Before a microplate is heat sealed, its precut foil of 125 x 85 mm must lie flat on it. We want a loose frame that the user lays on top. Its weight alone holds the foil's edges while a hot platen presses through the middle.

Positions are from the plate's centre.

- **Platen:** 112 x 76 mm, 4 mm corner radii, up to 190 °C. The edge of its hood stops 3 mm above the foil, 41 mm in front of the centre.
- **Guides:** four pointed 6 mm posts at x = ±68, y = ±33 mm.
- **Plate:** 127.76 mm wide. The foil lies 11.45 to 37.1 mm above the tray, depending on the plate.
- **Drawer travel:** between columns 146 mm apart, face to face.
- **Lifting off:** straight up, past a housing nose about 47.5 mm behind the centre.

We make 800 machines a year, each with one frame, which is cleaned with 70% ethanol.

The window must pass the platen and still cover the foil's edge. At 117 x 80 mm it leaves the platen 2.5 mm at the sides and 2 mm front and back, and the frame laps the foil by 4 and 2.5 mm.

The outside is 142 x 94 mm. That clears each column by 2 mm, and the rear edge, 47 mm from the centre, just passes the nose.

Weight does the holding, so I use stainless 304. In 1.5 mm sheet the frame weighs 49 g, where aluminium would give 17 g. The hood's edge stays 1.5 mm above it.

Four notches 6.5 mm wide, open to the sides, slide down the posts with 0.25 mm of play. Two tabs 30 mm wide are bent down as finger grips. They reach 9.5 mm below the frame, which leaves 2 mm above the tray on the lowest plate. Slots of 3 mm beside each tab free the bend from the sheet next to it.

The frame is laser cut, bent, tumbled for the user's fingers, and passivated.

CAD program (CadQuery, mm):

```python
"""Sealing frame."""

import cadquery as cq

SHEET = 1.5
BLOCK_R = 4
FRAME, FRAME_WINDOW, LEG_W, LEG_H, FRAME_PLAY = (142, 94), (117, 80), 30, 11, 0.5
GUIDES = (136, 66)
GUIDE_D = 6


def bent_block(width, height, radius):
    """Block standing on the level of the grip ends, with its two upper bends rounded."""
    return (
        cq.Workplane("XY", origin=(0, 0, SHEET - LEG_H))
        .box(width, LEG_W, height, centered=(True, True, False))
        .edges("|Y and >Z")
        .fillet(radius)
    )


frame = cq.Workplane("XY").rect(*FRAME).extrude(SHEET).edges("|Z").fillet(4)
recesses = (
    cq.Workplane("XY")
    .rarray(FRAME[0], 1, 2, 1)
    .rect(12, LEG_W + 6)
    .extrude(SHEET)
    .edges("|Z")
    .fillet(1)
)
notches = (  # notches that slide down the guide posts
    cq.Workplane("XY")
    .rarray(GUIDES[0] + GUIDE_D, GUIDES[1], 2, 2)
    .slot2D(2 * GUIDE_D + FRAME_PLAY, GUIDE_D + FRAME_PLAY)
    .extrude(SHEET)
)
grips = bent_block(GUIDES[0] + SHEET, LEG_H, 2 * SHEET).cut(
    bent_block(GUIDES[0] - SHEET, LEG_H - SHEET, SHEET)
)  # finger grips
window = cq.Workplane("XY").rect(*FRAME_WINDOW).extrude(SHEET).edges("|Z").fillet(BLOCK_R)

result = frame.cut(recesses).cut(notches).union(grips).cut(window)
```
